Before a cable is fitted, the motor terminal of a solenoid has no nut, yet its stud must not drop back into the cap. Design the piece that holds it.

The stud is copper. Its shoulder, 9.2 mm in diameter, stands 1.3 mm out of the outer face of a brass connecting eye (15 mm across, 9.4 mm hole), which lies on the cap's boss. Above the shoulder the stud is M8. Your piece sits on the eye and must also keep that down.

In use the cable's lug, with an M8 hole, lies on top, and the nut pulls it down with 5 kN. That force must reach the eye and not the shoulder, even if the boss settles by 0.1 mm. Splash and salt reach it. Volume: 200,000 a year.

A plain steel ring is enough if the stud's own copper locks it. It is stamped from DC01 strip, countersunk in the strip before blanking, and zinc plated.

- The bore is 9.3 mm, 0.05 mm a side over the shoulder. The outside is 15 mm, like the eye below.
- At 1.25 mm thick, the ring lets the 1.3 mm shoulder just reach its top. A ring punch then drives the copper down by 0.3 mm and out into the countersink.
- The 45° countersink is 0.75 mm deep. The copper fills its lower 0.5 mm and ends 0.25 mm below the ring's face. The lug therefore bears on steel alone, and 0.1 mm of settling still leaves a gap.
- The face left outside the countersink is 85 mm², so 5 kN makes 59 MPa.

The countersink leaves 2.1 mm to the rim. That is narrow for press work, and the reason for forming it before the ring is cut out.

The part in CadQuery (millimetres):

```python
"""Stud retainer, drawn upside down: the countersunk top is at z = 0, the face on the eye at z = 1.25."""

import cadquery as cq

STUD_SHANK = 9.2  # thicker than the thread, so that a ring punch finds a shoulder
STAKE_T = 0.5
STAKE_BELOW = 0.25  # the stake ends below the retainer's face: the lug bears on the retainer alone, and the nut clamps the eye
RING_D = 15
RETAINER_BORE, RETAINER_T, SINK_T = STUD_SHANK + 0.1, 1.25, STAKE_T + STAKE_BELOW

retainer = (
    cq.Workplane("XY")
    .circle(RING_D / 2)
    .circle(RETAINER_BORE / 2)
    .extrude(RETAINER_T)
    .faces("<Z")
    .edges(cq.selectors.RadiusNthSelector(0))
    .chamfer(SINK_T)
)

result = retainer
```
